- Buoyancy for the corners of an ROV: four places between the hull's end faces and the level thrusters, two at the bow and two at the stern. At least 35 g of lift each in fresh water, at 1.0 MPa.
- Datum: the vehicle's centre line and the hull's end face, heights from the ground.
- It is fixed to the end face, which is flat to 79 mm out and begins 53 mm above the ground.
- Inboard, keep outside 51 mm: drum, rail and battery ring lie there.
- Outboard, a thruster's duct limits it to a line from 85.1 mm out at the end face to 51 mm out at 54.6 mm from the face.
- Free height: 43.5 to 107 mm at the bow, 16 to 78 mm at the stern.
- One shape for all four places. 1,000 a year in total.

The room is a right-angled triangle in plan, so the float is one too: 34 mm along the hull's face and 54 mm away from it before its corners are rounded. The long side runs parallel to the duct. Because top and bottom are alike, the block turned over fits the opposite side, and one shape serves all four corners.

It is 57 mm high, which fits both free heights with about 5 mm to spare. With the corners rounded by 3 mm it holds 51 cm³. At 0.2 g/cm³ that lifts 51 x 0.8 = 41 g, above the 35 g asked.

The material is rigid closed-cell PVC foam, which keeps its volume at 1.0 MPa and takes glue well. I mill the outline from slab: a plain prism needs no mould, and the 3 mm corners don't crumble as a sharp 32° tip would.

The model, in FreeCAD:

```python
"""Shoulder float, as it lies at the port bow: x from the vehicle's centre line, y from the hull's middle (the end face is at y = -88), z from the float's underside."""

import FreeCAD as App
import Part
from FreeCAD import Vector

HULL_END = 88
SHOULDER_FLOAT = ([(51, -HULL_END), (51, -142), (85, -HULL_END)], 57)  # its plan, its height; two lie beside the drum and two beside the battery


def foam_block(corners, thick):
    points = [Vector(x, y, 0) for x, y in corners]
    plan = Part.Face(Part.makePolygon([*points, points[0]]))
    foam = plan.extrude(Vector(0, 0, thick))
    upright = [e for e in foam.Edges if e.BoundBox.ZLength > thick / 2]
    return foam.makeFillet(3, upright)


result = foam_block(*SHOULDER_FLOAT)
Part.show(result)
```
